The generator's welded frame needs a plate at each end, 80 a year for 40 sets. One design should serve both ends, turned about. Sizes count from the shaft's axis.

The plate stands on foot rails and floor 470 mm below. The side sheets' outer faces are at ±465. The roof slopes from there, 150 up, to ±240 at 458 up.

Each plate carries a bearing shield, and so half the rotor. The shield has a 760 mm spigot and a flange 22 mm thick, 846 across, with holes for eight M16 bolts on an 808 circle, the first at the top. The air gap is only 3 mm, so both shields must line up.

The generator weighs 2.75 t and is lifted by the frame's four top corners, clear of the roof. Inside, a 4 mm thermometer cable runs at a radius of 410 from the bottom up to shaft height, on the terminal box's side at both ends. Its clips take M5 screws 9 mm outside the cable's middle, at most 150 apart.

Two jobs set the shape: carrying the shield true, and lifting 2.75 t. The plate is flame-cut from 35 mm S235, which leaves 5 mm to machine off its outer face. Its face, 760 mm bore and M16 threads are machined once the frame is welded, because welding would pull them out of line and the air gap is only 3 mm.

The outline is a rectangle, 930 × 928 mm, with its top corners rounded to 75. These corners stand out beyond the sloping roof, so each takes a 54 mm lifting hole and no lugs are needed. If two corners carry everything, each has 13.5 kN, and the 60 mm of metal beside the hole sees 13,500 / (2 × 60 × 30) = 4 MPa in shear.

Ten M5 holes for cable clips, 14 mm deep, lie 20° apart, five on each side. That spaces the clips 143 mm along the cable. Since the rear plate is turned about, it uses the other five, and one piece fits both ends. Edges that hands meet are broken by 0.5 mm. The lifting holes are broken on both faces, because their inner rims stand free beyond the roof and would otherwise be sharp where a hand fits the shackle. Even so, such an edge can cut a loaded sling, so the generator is lifted by shackles in the holes, never by slings passed through them.

The part in build123d (millimetres):

```python
"""End plate."""

from math import cos, radians, sin
from build123d import *

GEN_SHAFT_H = 500
GEN_HALF_W = 465
GEN_TOP = 458
END_PLATE_T = 30
RAIL_T = 30
GEN_BOTTOM = RAIL_T - GEN_SHAFT_H
LIFT_HOLE = (378, 370)
LIFT_HOLE_D = 54
SHIELD_SPIGOT_D = 760
SHIELD_CIRCLE = 808
SHIELD_BOLTS = 8
SENSOR_CABLE = 4
CLIP_REACH = 7
CLIP_TAP_L = 14
PLATE_CLIP_R, PLATE_CLIP_ANGLES = 410, range(-76, 5, 20)
EDGE_BREAK = 0.5  # on the cut edges of plates that a hand meets
UP_FROM = (Align.CENTER, Align.CENTER, Align.MIN)


def polar(r, angle):
    return r * cos(radians(angle)), r * sin(radians(angle))


def circle_of(d, count, start=None):
    """Places on a bolt circle, astride the centre lines unless a start angle is given."""
    return [polar(d / 2, (180 / count if start is None else start) + k * 360 / count) for k in range(count)]


def outline(points, plane=Plane.XY):
    """A closed sketch through points; a third number rounds that corner, or chamfers it if it is negative."""
    with BuildSketch(plane) as sketch:
        Polygon(*[p[:2] for p in points], align=None)
        for x, y, size in (p for p in points if any(p[2:])):
            (fillet if size > 0 else chamfer)(sketch.vertices().sort_by_distance((x, y, 0))[0], abs(size))
    return sketch.sketch


def turned(*points, mode=Mode.ADD):
    """Revolves a half section of (radius, z) points about Z."""
    revolve(outline(points, Plane.XZ), Axis.Z, mode=mode)


def rounds(places, d, start, end, plane=Plane.XY, mode=Mode.ADD):
    """Cylinders at places on a plane, from start to end along its normal."""
    with Locations(*[plane.location * Pos(x, y, min(start, end)) for x, y in places]):
        Cylinder(d / 2, abs(end - start), align=UP_FROM, mode=mode)


def holes(places, d, start, end, plane=Plane.XY):
    rounds(places, d, start, end, plane, Mode.SUBTRACT)


def seat(places, d, mouth, floor, lead=1, corner=0):
    """Bores along Z from their mouth to their floor, with a lead-in."""
    inward = lead if floor > mouth else -lead
    with BuildPart(mode=Mode.PRIVATE) as bore:
        turned((0, mouth), (d / 2 + lead, mouth), (d / 2, mouth + inward), (d / 2, floor, corner), (0, floor))
    with Locations(*places):
        add(bore.part, mode=Mode.SUBTRACT)


def both(size):
    return -size / 2, size / 2


CENTRE = [(0, 0)]


def clip_screws(clips, d):
    return [clip * Pos(d / 2 + CLIP_REACH, 0) for clip in clips]


SHIELD_HOLES = circle_of(SHIELD_CIRCLE, SHIELD_BOLTS, 90)
PLATE_CLIPS = [[Rot(0, 0, 90 + side * (angle - 90)) * Pos(PLATE_CLIP_R, 0, END_PLATE_T) for angle in PLATE_CLIP_ANGLES] for side in (1, -1)]  # at the drive end and at the rear
PLATE_CLIP_SCREWS = [tuple(screw.position)[:2] for clips in PLATE_CLIPS for screw in clip_screws(clips, SENSOR_CABLE)]

with BuildPart() as plate:
    extrude(outline([(-GEN_HALF_W, GEN_BOTTOM), (GEN_HALF_W, GEN_BOTTOM), (GEN_HALF_W, GEN_TOP, 75), (-GEN_HALF_W, GEN_TOP, 75)]), END_PLATE_T)
    chamfer(plate.edges().filter_by(Plane.XY) - plate.edges().group_by(Axis.Y)[0], EDGE_BREAK)
    holes(CENTRE, SHIELD_SPIGOT_D, 0, END_PLATE_T)
    for face in (0, END_PLATE_T):  # the inner rims stand free beyond the roof, so both are broken
        seat([(x, LIFT_HOLE[1]) for x in both(2 * LIFT_HOLE[0])], LIFT_HOLE_D, face, END_PLATE_T / 2, lead=EDGE_BREAK)
    holes(SHIELD_HOLES, 16, 0, END_PLATE_T)
    holes(PLATE_CLIP_SCREWS, 5, END_PLATE_T - CLIP_TAP_L, END_PLATE_T)  # inside, for the clips of a thermometer's cable

result = plate.part
```
